A 20 kg underwater vehicle is hauled in by its tether, and this part passes that pull into the chassis: 1,470 N straight aft. It is permanently wet with sea water.

Take the rear end of the chassis as y = 0 (aft positive), the top of its spine as z = 0, and the centre plane as x = 0.

- Below: a flat spine 30 mm wide and 6 mm thick. M4 threads lie at x = ±9: at y = −12 in the spine, at y = −4 in a frame under it. The screws go in from above.
- Behind: a round eye plate of 38 mm on the plane y = 0, centred at z = 16.5. It is held by two M4 screws at z = 5.5 and z = 27.5, and the pull acts at its centre.
- Around: a cover leaves 33 mm of width and 34 mm of height, with a round top of 16 mm radius.

We build 100 a year.

The pull acts 16.5 mm above the spine and tips the post aft with 1,470 x 16.5 = 24 N·m. What matters is a foot long enough to hold the screws' tension down. With 16 mm of length and the rear edge as pivot, the front pair bears about 910 N a screw, well within an M4.

The section is an upside-down T: a foot 30 mm wide and 10 mm high, and a stem 10 mm wide that rises to 32 mm. The narrow stem leaves room for the screw heads on both sides and fits under the round cover. At its root the upper eye screw's half of the pull makes 735 x 17.5 = 12.9 N·m; over 10 x 16²/6 = 427 mm³ that is 30 MPa.

Milled 6061-T6, hard anodised against the sea, is ample. Both eye threads run through the full 16 mm. The section is the same all along, so one milling set-up makes it, and a jig places the threads.

CAD program (build123d, mm):

```python
"""Tow post. Its rear face is y = 0."""

import math
from build123d import *

SIDES = (1, -1)
CLEARANCE = {3: 3.4, 4: 4.5, 5: 5.5, 6: 6.6}  # ISO 273 medium
TOW_Z = 253.5
TOW_SCREW = 11
PLATE_T = 8
FRAME_CROWN = 15
FRAME_Y = {"front": 16, "middle": 106, "bulkhead": 188, "battery": 331, "rear": 414}  # front faces
SPINE_Z, SPINE_T, SPINE_SCREW_X = 231, 6, 9
POST_T, POST_W, POST_SEAT = 16, 10, 10


def sin(degrees):
    return math.sin(math.radians(degrees))


def tan(degrees):
    return math.tan(math.radians(degrees))


def outline(corners):
    """A face through corners (u, v). A third number rounds that corner, or chamfers it if negative."""
    points, runs = [Vector(c[0], c[1]) for c in corners], []
    for k, (corner, here) in enumerate(zip(corners, points)):
        back, on = (points[k - 1] - here).normalized(), (points[(k + 1) % len(points)] - here).normalized()
        size, half = corner[2] if len(corner) > 2 else 0, back.get_angle(on) / 2
        cut = size / tan(half) if size > 0 else -size
        crown = here + (back + on).normalized() * (size / sin(half) - size) if size > 0 else None
        runs.append((here + back * cut, crown, here + on * cut))
    edges = []
    for (start, crown, end), following in zip(runs, runs[1:] + runs[:1]):
        if start != end:
            edges.append(Edge.make_three_point_arc(start, crown, end) if crown else Edge.make_line(start, end))
        if end != following[0]:
            edges.append(Edge.make_line(end, following[0]))
    face = Face(Wire(edges))
    return face if face.normal_at().Z > 0 else -face


def both_sides(corners):
    """Half an outline, and its mirror image about u = 0."""
    return [*corners, *((-c[0], *c[1:]) for c in reversed(corners) if c[0])]


def prism(corners, start, end, along="z", mode=Mode.ADD):
    """Extrudes an outline in (x, y) along z, in (x, z) along y, in (y, z) along x, or along the normal of a plane."""
    plane, way = {"z": (Plane.XY, 1), "y": (Plane.XZ, -1), "x": (Plane.YZ, 1)}[along] if isinstance(along, str) else (along, 1)
    face = corners if isinstance(corners, Face) else outline(corners)
    extrude(plane.offset(way * start) * face, end - start, dir=plane.z_dir * way, mode=mode)


def hole_of(steps):
    """Cuts (diameter, z) steps, which start at the mouth, at each active location."""
    corners = [(0, steps[0][1]), *((d / 2, z) for d, z in steps)] + [(0, steps[-1][1])] * bool(steps[-1][0])
    add(Solid.revolve(Plane.XZ * outline(corners), 360, Axis.Z), mode=Mode.SUBTRACT)


def through(diameter, depth, above=0):
    hole_of([(diameter, above), (diameter, -depth)])


def astern(x, y, z):
    """A place whose z points aft and whose y points up."""
    return Location(Plane((x, y, z), x_dir=(-1, 0, 0), z_dir=(0, 1, 0)))


CHASSIS_Y = (FRAME_Y["front"] - 2, FRAME_Y["rear"] + PLATE_T)
POST_SCREWS = [(side * SPINE_SCREW_X, CHASSIS_Y[1] - k * PLATE_T - PLATE_T / 2) for k in (0, 1) for side in SIDES]

eye = TOW_Z - SPINE_Z - SPINE_T
with BuildPart() as part:
    prism(both_sides([(FRAME_CROWN, 0), (FRAME_CROWN, POST_SEAT), (POST_W / 2, POST_SEAT), (POST_W / 2, eye + TOW_SCREW + 4.5)]), -POST_T, 0, "y")
    with Locations(*(astern(0, 0, eye + side * TOW_SCREW) for side in SIDES)):
        through(4, POST_T)
    with Locations(*((x, y - CHASSIS_Y[1], POST_SEAT) for x, y in POST_SCREWS)):
        through(CLEARANCE[4], POST_SEAT)

result = part.part
```
